- Fixed arm of a spraying drone; it carries two rotors on a fork at its outer end.
- Distances run along the boom from the drone's centre.
- A clamp with a 28 mm bore holds it from 66 to 112 mm. An upright M4 bolt crosses it at 89 mm; the boom itself rises outward by 1.5 degrees.
- The fork's socket has a 28.1 mm bore and takes it from 318 to 366 mm. Two 3.2 mm rivets enter at 341 mm, from above and below.
- Each rotor pulls up with 50 N at most, 693 mm out and 287 mm to either side. One may stop while the other pulls.
- Two 6 mm wire looms run inside, and in two of the four booms a thin aerial lead. A rubber bung closes the inner end round them, from 69 to 75 mm.
- Rain can enter at the fork. A seal surrounds the boom from 133 to 141 mm, and water must not pass it on the inside.
- The works cannot lay up composites.
- 40,000 a year.

The boom is a beam with wires inside, so it is a tube, and the clamp sets its 28 mm diameter. Without composites, 7075-T6 aluminium gives the most strength for its weight. It is sawn, drilled and painted.

The worst section is at the clamp bolt, whose holes lie in the most stressed fibres. There 100 N x 604 mm = 60 N m acts on 446 mm³, or 135 MPa. At the hole's edge it may be three times that, about 400 MPa, against a yield near 500. A 0.5 mm wall would nearly double it and fail, so the wall is 1 mm.

With one rotor stopped, the twist is 50 N x 0.287 m = 14 N m. The bolt takes it in a close 4.1 mm hole, drilled 1.5 degrees off square so that the bolt stands upright. The rivets take it at the fork.

The tube is 302 mm long, from 64 to 366 mm. A 4 mm hole in its underside at 150 mm drains it just outside the seal.

The part in build123d (millimetres):

```python
"""Boom. The clamp's bolt and two rivets in the fork take its twist; water drains outside the seal.

z runs outward from the inner end, which lies 64 mm from the drone's centre; x points down.
"""

import math
from build123d import *

DIHEDRAL = 1.5
FORK_R = 380  # centre of the aircraft to centre of a fork
BOLT_FIT = 4.1  # a close hole for an M4 bolt that locates a tube
RIVET_HOLE = 3.3
CLAMP_R = 89
BOOM_D, BOOM_WALL, BOOM_FROM, BOOM_L = 28, 1, 64, 302
DRAIN_D = 4
BOOM_DRAIN = 150
FORK_RIVET = -39
ADD = Mode.ADD
CUT = Mode.SUBTRACT


def sin(degrees):
    return math.sin(math.radians(degrees))


def cos(degrees):
    return math.cos(math.radians(degrees))


def tan(degrees):
    return math.tan(math.radians(degrees))


def facing(origin, way):
    """A plane at origin whose z axis points along way."""
    return Plane(origin, z_dir=way)


def outline(points, plane=Plane.XY, r=0):
    """A sketch of a polygon, with corners of radius r."""
    with BuildSketch(plane, mode=Mode.PRIVATE) as sketch:
        Polygon(*points, align=None)
        if r:
            fillet(sketch.vertices(), r)
    return sketch.sketch


def plane_at(at):
    return at if isinstance(at, Plane) else Plane(at) if isinstance(at, Location) else Plane(Pos(*at))


def lathe(points, at=(0, 0), mode=ADD):
    """Revolves an outline of (radius, height) about the z axis of at."""
    at = plane_at(at)
    return revolve(outline(points, Plane(at.origin, x_dir=at.x_dir, z_dir=-at.y_dir)), Axis(at.origin, at.z_dir), mode=mode)


def peg(d, z0, z1, at=(0, 0), draft=0, mode=ADD):
    """A round boss of diameter d at z0, which narrows toward z1 by its draft."""
    return lathe([(0, z0), (d / 2, z0), (d / 2 - abs(z1 - z0) * tan(draft), z1), (0, z1)], at, mode)


def bore(d, z0, z1, at=(0, 0), draft=0):
    return peg(d, z0, z1, at, draft, CUT)


def tube(d, wall, length, cross_holes=()):
    """A tube along z, with holes (height, angle, diameter, whether through both walls)."""
    with BuildPart() as part:
        with BuildSketch():
            Circle(d / 2)
            Circle(d / 2 - wall, mode=CUT)
        extrude(amount=length)
        for z, angle, hole, through in cross_holes:
            bore(hole, -d if through else 0, d, facing((0, 0, z), (cos(angle), sin(angle), 0)))
    return part.part


BOOM_HOLES = [(BOOM_DRAIN - BOOM_FROM, 0, DRAIN_D, False), (FORK_R + FORK_RIVET - BOOM_FROM, 0, RIVET_HOLE, True)]
BOOM_BOLT = Pos(0, 0, CLAMP_R - BOOM_FROM) * Rot(0, DIHEDRAL - 90, 0)  # upright when the boom is fitted

with BuildPart() as boom:
    add(tube(BOOM_D, BOOM_WALL, BOOM_L, BOOM_HOLES))
    bore(BOLT_FIT, -BOOM_D, BOOM_D, BOOM_BOLT)

result = boom.part
```
